- Left half of a cabinet's removable back, which also takes the supplies in.
- Datum: lower edge at the machine's middle; x outward, z up.
- Two frame tubes behind it have M5 threads at x = 60 and 900, z = 30 and 570.
- The cabinet's corner is at x = 1000; the side panel starts 51 mm in front of the back face.
- On top, at z = 745, a glass table ends 71 mm in front of the back face. The gap must be covered up to a corner plate that starts at x = 838.5.
- Inside: a 120 mm fan at x = 400, z = 385, with holes 105 mm apart.
- M22 fittings: isolator (800, 425), mains gland (800, 125), air gland (520, 325).
- Air filter, 0.4 kg: two M4 screws at (646, 325) and (674, 325).
- Earth wire: an M5 weld stud on the inner face at (560, 135).
- 120 a year.

The panel has to close the back, turn the corner and bridge to the glass. One 1.5 mm DC01 sheet does all three with two folds: a 50 mm return at the outer corner and a 70 mm ledge on top. Each leaves a 1 mm seam to its neighbour.

The ledge stops at x = 837.5, before the corner plate, so the two folds never meet and both can be made on a plain press brake. Past the ledge the sheet ends 3 mm lower.

At the middle of the machine it stops 0.5 mm short, half the seam to the other half.

All openings are laser cut in the flat. The fan blows through fourteen slots of 90 × 4 mm, 7 mm apart from middle to middle. Their width keeps fingertips off the blades, which turn 6.4 mm behind the back face: ISO 13857 asks for 2 mm behind a 4 mm slot, but for 10 mm behind a 6 mm one, which would miss that by 3.6 mm. Against ten slots of 6 mm, the narrow ones cost 6% of the open area. Three 22.3 mm holes take the M22 fittings. Screw holes have normal clearance: 5.5 mm for the frame and 4.5 mm for fan and filter.

Since the sheet carries mains fittings, it must be earthed. The stud for that is a bought part, not in the model; it is projection welded on before painting, and its foot and thread stay bare.

The model, in OpenSCAD:

```openscad
// Left rear panel. Outward is -x, and z = 0 is the lower edge; screws and fittings are listed at their heights in the machine, 95 more.

$fn = 96;
eps = 0.01;

SIDES = [-1, 1];

// ISO 273
CLEARANCE_4 = 4.5;
CLEARANCE_5 = 5.5;
BUTTON_HOLE = 22.3;  // IEC 60947-5-1 panel hole
HALF_W = 1000;
TABLE = 840;
SKIRT = 95;
SHEET = 1.5;
BEND = 1.5;
SEAM = 1;
FOLD = SHEET + BEND;
APRON_X = 837.5;
LEDGE = 70;
RETURN = 50;
VENT = [90, 4];  // the fan's blades turn 6.4 behind the back face; ISO 13857 asks for 2 behind a slot of 4, but for 10 behind one of 6
TUBE = 50;
FLOOR_Z = 100;
DECK_Z = 690;
LOW_Z = FLOOR_Z + TUBE / 2;
HIGH_Z = DECK_Z - TUBE / 2;

// Seats of screws and fittings, as [x, height in the machine]
REAR_SCREWS = [for (z = [LOW_Z, HIGH_Z], x = [60, 900]) [x, z]];
FAN = [400, 480];
FAN_SCREWS = [for (i = SIDES, j = SIDES) FAN + 52.5 * [i, j]];
ISOLATOR = [-800, 520];
GLAND = [-800, 220];
AIR_UNIT = [-660, 420];
AIR_GROMMET = [-520, 420];
AIR_UNIT_SCREWS = [for (s = SIDES) AIR_UNIT + [s * 14, 0]];

// Cuts a profile, drawn in x and machine height, through the back sheet
module through_back() {
    translate([0, eps, -SKIRT])
        rotate([90, 0, 0])
            linear_extrude(SHEET + 2 * eps)
                children();
}

module bore(seats, d) {
    through_back()
        for (seat = seats)
            translate(seat) circle(d = d);
}

module slot(size) {
    hull()
        for (s = SIDES)
            translate([s * (size[0] - size[1]) / 2, 0]) circle(d = size[1]);
}

// A rectangle toward -x and -y, with its corner at the origin rounded
module rounded_corner(a, b, r) {
    hull() {
        translate([-a, -b]) square([a - r, b]);
        translate([-a, -b]) square([a, b - r]);
        translate([-r, -r]) circle(r);
    }
}

// The section of a sheet with a square fold: its outer corner is at the origin, and its legs run toward -x and -y
module folded(a, b) {
    difference() {
        rounded_corner(a, b, FOLD);
        translate([-SHEET, -SHEET]) rounded_corner(a, b, BEND);
    }
}

// One half of the back, with the slots and the screws of its fan
module rear_panel() {
    h = TABLE - SKIRT;
    difference() {
        union() {
            translate([HALF_W, 0, 0])
                linear_extrude(h - FOLD)
                    folded(HALF_W - SEAM / 2, RETURN);
            translate([SEAM / 2, 0, h])
                rotate([90, 0, 90])
                    linear_extrude(APRON_X - SEAM / 2)
                        folded(LEDGE, h);
        }
        through_back()
            for (i = [0:13])
                translate(FAN + [0, 7 * (i - 6.5)]) slot(VENT);
        bore(FAN_SCREWS, CLEARANCE_4);
        bore(REAR_SCREWS, CLEARANCE_5);
    }
}

// Also carries the mains inlet, the isolator and the air unit
difference() {
    mirror([1, 0, 0]) rear_panel();
    bore(AIR_UNIT_SCREWS, CLEARANCE_4);
    bore([ISOLATOR, GLAND, AIR_GROMMET], BUTTON_HOLE);
}
```
